Please design the toothed wheel at the lower end of a vertical ball screw. Datum: the lower face of the screw's bearing.

The screw's end is 12 mm in diameter with a 4 mm key, then M10 × 1 for a nut, 16 mm across flats and 5 mm high, which must clamp wheel and bearing together. The bearing's inner ring is 17 mm across at its face. It sits above a 23 mm hole in a deck whose underside is 2.8 mm below the datum.

The belt is 5GT, 9 mm wide, with its middle 9.4 mm below the datum. The wheel has 24 teeth, like the motor's. The motor with its pulley drops into the belt from above; that pulley guides the belt's upper edge only. Peak torque is 3.7 N m, top speed 4,800 rpm.

Another wheel turns 25.3 mm below the datum, its axis 50 mm from the ball screw's, and a new belt must pass upright between the two. Six screw heads stand 1.65 mm above that wheel, on an 82 mm circle; at the wheel's zero the ball screw is midway between two of them. 150 a year.

Height is scarce, so the nut goes inside the wheel. A recess 27 mm wide and 5.5 mm deep holds it and leaves room for a socket, with 3 mm of metal under the tooth gaps. The whole pulley is then 15.3 mm high, and 10 mm stays free below it for a 9 mm belt. Over the other wheel's screw heads only 8.35 mm is left, so that wheel is turned to its zero before a belt is changed: the nearest heads then stand 25.1 mm from the pulley's axis, outside its flange.

Only the lower side has a flange, 41 mm across and 1 mm thick, because the motor's pulley guides the other edge. The toothed face is 10.5 mm.

Above the teeth a 21 mm hub passes the deck's hole with 1 mm all round. It ends in a 17 mm nose, which presses on the bearing's inner ring alone.

The peak torque pulls 3.74 / 0.0191 = 196 N in the belt, which bears 28 × 9 = 252 N. The pulley is turned from 6061-T6, with milled teeth and a broached keyway.

The model, in CadQuery:

```python
"""Lift pulley. z = 0 is its lower face, 15.3 mm below the brief's datum."""

import math
import cadquery as cq

NIP = 0.3  # a clamped pair of bearings stands so far proud of its seat
LEAD_IN = 0.5

BELT_PITCH = 5
PITCH_LINE = 0.57
GROOVE_DEPTH, ROOT_RADIUS, TIP_RADIUS = 1.97, 1.44, 0.5
FLANGE_RISE = 2


def tip_diameter(teeth):
    return teeth * BELT_PITCH / math.pi - 2 * PITCH_LINE


class Belt:
    def __init__(self, driver, driven, length, width):
        self.driver, self.driven, self.length, self.width = driver, driven, length, width

    @property
    def face(self):
        return self.width + 2


LIFT_BELT = Belt(24, 24, 325, 9)
ROLL_BELT = Belt(20, 60, 580, 20)
ROLL_PULLEY_LEVEL = 25.5
ROLL_FLANGE_T = 1.52
OUTER_ARM_HEIGHT = 68
AXLE_TOP = ROLL_PULLEY_LEVEL + ROLL_BELT.face
SCREW_BEARING = (12, 28, 8)
DECK_Z = OUTER_ARM_HEIGHT
DECK_H = 22
SCREW_Z = DECK_Z + DECK_H + NIP
BELT_PASSAGE = 10  # a new belt passes upright between lift pulley and roll pulley
LIFT_PULLEY_Z = AXLE_TOP + ROLL_FLANGE_T + BELT_PASSAGE
LIFT_PULLEY_H = SCREW_Z - 2 * SCREW_BEARING[2] - LIFT_PULLEY_Z
LIFT_FLANGE, LIFT_FACE, LIFT_HUB, LIFT_HUB_NOSE, LIFT_NOSE_H, LIFT_NUT_ROOM, LIFT_NUT_SEAT = 1, 10.5, 21, 17, 1.5, 27, 5.5
KEY = 4
KEY_TOP = 7.5


def tooth_gap(teeth):
    """One side of a 5GT gap on +x: where it leaves the tips, where its two radii meet, and the centres of these."""
    tips, apart = tip_diameter(teeth) / 2, ROOT_RADIUS + TIP_RADIUS
    root, tip = tips - GROOVE_DEPTH + ROOT_RADIUS, tips - TIP_RADIUS
    turn = math.acos((root**2 + tip**2 - apart**2) / (2 * root * tip))
    spoke = cq.Vector(math.cos(turn), math.sin(turn), 0)
    root_centre, tip_centre = cq.Vector(root, 0, 0), spoke * tip
    flank = root_centre * (TIP_RADIUS / apart) + tip_centre * (ROOT_RADIUS / apart)
    return spoke * tips, flank, tip_centre, root_centre


def grooves(teeth, z, height):
    """The tooth gaps of a 5GT pulley."""
    mouth, flank, tip, root = tooth_gap(teeth)
    bottom, clear = root - cq.Vector(ROOT_RADIUS, 0, 0), mouth + mouth.normalized()
    shoulder = tip + ((mouth - tip) + (flank - tip)).normalized() * TIP_RADIUS
    gap = (
        cq.Workplane("XY", origin=(0, 0, z))
        .moveTo(mouth.x, mouth.y)
        .threePointArc((shoulder.x, shoulder.y), (flank.x, flank.y))
        .threePointArc((bottom.x, bottom.y), (flank.x, -flank.y))
        .threePointArc((shoulder.x, -shoulder.y), (mouth.x, -mouth.y))
        .lineTo(clear.x, -clear.y)
        .lineTo(clear.x, clear.y)
        .close()
        .extrude(height)
        .val()
    )
    return cq.Workplane("XY").polarArray(0, 0, 360, teeth).eachpoint(lambda place: gap.moved(place))


def flange_diameter(teeth):
    return round(tip_diameter(teeth) + 2 * FLANGE_RISE)


def lift_pulley_section():
    tips, flange, bore = tip_diameter(LIFT_BELT.driven) / 2, flange_diameter(LIFT_BELT.driven) / 2, SCREW_BEARING[0] / 2
    room, hub, hub_nose = LIFT_NUT_ROOM / 2, LIFT_HUB / 2, LIFT_HUB_NOSE / 2
    back, nose = LIFT_FLANGE + LIFT_FACE, LIFT_PULLEY_H - LIFT_NOSE_H
    return cq.Workplane("XZ").polyline([
        (room, LEAD_IN), (room + LEAD_IN, 0),
        (flange - 0.3, 0), (flange, 0.3), (flange, LIFT_FLANGE),
        (tips, LIFT_FLANGE), (tips, back - LEAD_IN), (tips - LEAD_IN, back),
        (hub, back), (hub, nose - LEAD_IN), (hub - LEAD_IN, nose),
        (hub_nose, nose), (hub_nose, LIFT_PULLEY_H),
        (bore, LIFT_PULLEY_H), (bore, LIFT_NUT_SEAT), (room, LIFT_NUT_SEAT),
    ]).close()


KEYWAY_TOP = KEY_TOP + 0.2

keyway = cq.Workplane("XY").box(KEYWAY_TOP, KEY, LIFT_PULLEY_H, centered=(False, True, False))

result = (
    lift_pulley_section()
    .revolve(360, (0, 0, 0), (0, 1, 0))
    .cut(grooves(LIFT_BELT.driven, LIFT_FLANGE, LIFT_FACE))
    .cut(keyway)
)
```
